When a batch of bar is bent to one angle, the bender's lever is pulled each time against this loose pin. It stands in any of a row of 11 mm holes, laser cut and painted, in a fixed ring 10 mm thick whose top face is the datum. The lever's flat leg, also 10 mm thick, slides on that face and hits the pin with up to 4.8 kN; the bar being bent rides on top of the leg and must pass over the pin. Below the ring 6 mm is free. Users move it by hand, and 3,000 are made a year.

The lever should strike something thicker than the shank, so the pin has a head 16 mm in diameter that stands on the ring. It is 10 mm high: nearly the full thickness of the lever's leg bears on it, and it ends level with the underside of the bar.

The shank is 10.5 mm, which leaves 0.5 mm for the rougher laser-cut hole and its paint. At 12 mm long it passes right through the ring and ends 2 mm below, with 4 mm still free.

The blow acts 5 mm above the ring: 4,800 × 5 / 114 mm³ = 211 N/mm² in the shank. C45 yields above 300, so it needs no hardening. The pin is turned from bar in one chucking, with a 0.4 mm radius under the head and a 1 mm chamfer at the tip, and then blackened.

The part in CadQuery (millimetres):

```python
"""Stop pin."""

import cadquery as cq

SMALL_HOLE = 11
STOP_D, STOP_HEAD_D, STOP_HEAD_H = SMALL_HOLE - 0.5, 16, 10  # the ring's holes are laser-cut and coated
STOP_L = 12
PIN_EDGE, PIN_LEAD, PIN_ROOT = 0.8, 1, 0.4
d = STOP_D
length = STOP_L
head_d = STOP_HEAD_D
head_h = STOP_HEAD_H

pin = (
    cq.Workplane("XY")
    .circle(head_d / 2)
    .extrude(head_h)
    .union(cq.Workplane("XY").circle(d / 2).extrude(-length))
)
pin = pin.faces(">Z").edges().chamfer(PIN_EDGE)
pin = pin.faces("<Z").edges().chamfer(PIN_LEAD)
pin = (
    pin.edges("%CIRCLE")
    .filter(lambda e: abs(e.Center().z) < 0.01 and e.radius() < (d + head_d) / 4)
    .fillet(PIN_ROOT)
)

result = pin
```
